The piston of a door closer takes the spring's push and meters the oil. Datum: the rod pin's axis, door shut; + toward the spindle; mm.

- Honed iron bore, 31. The piston travels +15.
- Rod: 12×10, rounded end 7 beyond the pin's axis. Pin: hardened, 8×28.
- Closing spring, 30 outside and 18 inside, ends at +8.5 and pushes 1.8 to 2.9 kN.
- 2.5 mm oil ports in the bore, 63° round from the line of the pin, which the rod keeps from turning: one centred at −15, to be shut off by the last 2.7 of closing; one at −22, always open. A return channel starts at +6.5. The end cap reaches −27.
- Opening: oil passes freely toward the cap past a 5 mm ball, which a 3×20 dowel keeps in.
- Closing: no passage below 70 bar, then relief past a 3 mm ball. Its spring, 3×14 fitted, gives 22 N and is held by an M4×5 screw.

50,000 a year.

Metering through the valves only works if little oil slips past the skirt, so the piston is ground to 30.97 mm, 0.03 under the bore. It is turned from 11SMnPb30 bar, which drills cleanly, and is 28 mm long.

The cap-side face is at −19.5. Its 0.5 mm chamfer puts the working edge at −19, so the first port, whose near edge is at −16.25, is shut for the last 2.75 mm. The second port stays clear.

A 16.5 mm socket takes the rod. The pin's hole is 7.99 mm, a light grip that keeps the ground skirt round; the bore stops the pin from leaving.

The check ball sits in a 6 mm room on a 3 mm seat, with the dowel pressed across. Beside the socket, the relief ball closes a 2 mm hole: 22 N / 3.14 mm² = 70 bar. It vents into the socket. Between the dowel's hole and that vent, 9.5 mm of skirt is unbroken.

CAD program (OpenSCAD, mm):

```openscad
// Piston. z = 0 is the cap-side face and z rises toward the spindle; the pin's axis, the brief's datum, is at z = 19.5.

$fn = 96;
eps = 0.01;

PISTON_L = 28;
PISTON_D = 30.97;
PISTON_CHAMFER = 0.5;
WRIST_GRIP = 0.01;  // the bore shuts the piston pin in, and its light grip keeps the ground skirt round
KEEPER_GRIP = 0.03;
WRIST_AT = 19.5;
WRIST_D = 8;
SOCKET_D = 16.5;
SOCKET_AT = 11.5;
BALL_ROOM_D = 6;
BALL_ROOM_L = 9;
BALL_SEAT_D = 3;
KEEPER_AT = 3;
KEEPER_D = 3;
RELIEF_X = -11.5;
RELIEF_SEAT_D = 2;
RELIEF_ROOM_D = 3.3;
RELIEF_ROOM_AT = 6;
VENT_AT = 15;
RELIEF_THREAD = 4;
RELIEF_TAP_DEPTH = 8;
POINT = tan(31);  // rise of a 118 degree drill point


// A solid of revolution about z from [diameter, z] points.
module turned(profile) {
    rotate_extrude()
        polygon([for (p = profile) [p[0] / 2, p[1]]]);
}

// A drilled hole with its point; depth is that of the full diameter.
module drilled(at, along, d, depth) {
    translate(at)
        rotate([0, acos(along[2]), atan2(along[1], along[0])])
            turned([[0, -eps], [d, -eps], [d, depth], [0, depth + d / 2 * POINT]]);
}

// The relief valve's room, its seat, and its vent into the rod's socket.
module relief_holes() {
    drilled([RELIEF_X, 0, PISTON_L], [0, 0, -1], RELIEF_ROOM_D, PISTON_L - RELIEF_ROOM_AT);
    drilled([RELIEF_X, 0, 0], [0, 0, 1], RELIEF_SEAT_D, RELIEF_ROOM_AT + 1);
    drilled([-PISTON_D / 2, 0, VENT_AT], [1, 0, 0], RELIEF_SEAT_D, (PISTON_D - SOCKET_D) / 2 + 1);
}

module piston() {
    difference() {
        turned([
            [0, 0],
            [PISTON_D - 2 * PISTON_CHAMFER, 0],
            [PISTON_D, PISTON_CHAMFER],
            [PISTON_D, PISTON_L - PISTON_CHAMFER],
            [PISTON_D - 2 * PISTON_CHAMFER, PISTON_L],
            [0, PISTON_L]
        ]);
        translate([0, 0, SOCKET_AT])
            cylinder(d = SOCKET_D, h = PISTON_L);
        drilled([0, 0, 0], [0, 0, 1], BALL_ROOM_D, BALL_ROOM_L);  // check valve
        translate([0, 0, -eps])
            cylinder(d = BALL_SEAT_D, h = PISTON_L);
        for (bore = [[WRIST_AT, WRIST_D - WRIST_GRIP], [KEEPER_AT, KEEPER_D - KEEPER_GRIP]])
            translate([0, 0, bore[0]])
                rotate([90, 0, 0])
                    cylinder(d = bore[1], h = 2 * PISTON_D, center = true);
        relief_holes();
        drilled([RELIEF_X, 0, PISTON_L], [0, 0, -1], RELIEF_THREAD, RELIEF_TAP_DEPTH);
    }
}

piston();
```
